A rotary water joint stands on the thin deck of a washing robot and tries to tip when the hose snags. Design the piece under the deck that stops the sheet from bending there.

Sizes in mm, from the joint's axis and the deck's top. The deck is aluminium sheet, 3.4 thick, with a 50 hole. The joint has a 94 flange on top and a 49.6 spigot that reaches 6 down. Four M6 bolts, on a radius of 39 at 45° to the machine's axes, end 15 down, and their lock nuts are 7 high. Other bolts' washers begin at a radius of 117. A spray bar spins from 19 down.

The load is about 50 N m of tipping in any direction, plus 98 N of lift from the jets. The underside is blasted with hot water and grit all day. 200 a year.

The nuts alone would pull on the sheet at four small spots, 39 mm from the axis. A wide, stiff disc carries that pull outward. It can only push the sheet up, so it works on the side that lifts, at its edge 85 mm from the axis; on the other side the flange's edge presses down, 47 mm out. Over these 132 mm, 50 N m becomes a pair of forces of about 380 N. With the nuts alone, two of them 28 mm out on the lifting side, it would be about 670 N. The disc still ends 32 mm short of the neighbouring washers.

Stainless 304 stands the water and grit without a coating that the spray would strip. A laser cuts the disc, its centre hole and the four 6.6 mm bolt holes in one go, and tumbling takes off the burrs.

At 3.04 mm thick it leaves the bolts enough length to pass right through their nuts. Deck and plate together are 6.46 mm, so the 6 mm spigot ends just inside the plate. The 50.4 mm centre hole clears that spigot.

CAD program (build123d, mm):

```python
"""Backing plate. Its lower face lies on z = 0, which is 6.46 below the deck's top."""

import math
from build123d import *

CLEAR = {3: 3.4, 4: 4.5, 5: 5.5, 6: 6.6, 8: 9}  # clearance holes
DECK_HOLE = 50
SWIVEL_BOLT_R = 39
BACKING_D = 170
BACKING_T = 3.04


def circle_of(radius, count, start=0):
    return [(radius * math.cos(a), radius * math.sin(a)) for a in (math.radians(start + 360 * k / count) for k in range(count))]


SWIVEL_BOLTS = circle_of(SWIVEL_BOLT_R, 4, 45)

with BuildPart() as plate:
    with BuildSketch():
        Circle(BACKING_D / 2)
        Circle(DECK_HOLE / 2 + 0.2, mode=Mode.SUBTRACT)
        with Locations(*SWIVEL_BOLTS):
            Circle(CLEAR[6] / 2, mode=Mode.SUBTRACT)
    extrude(amount=BACKING_T)

result = plate.part
```
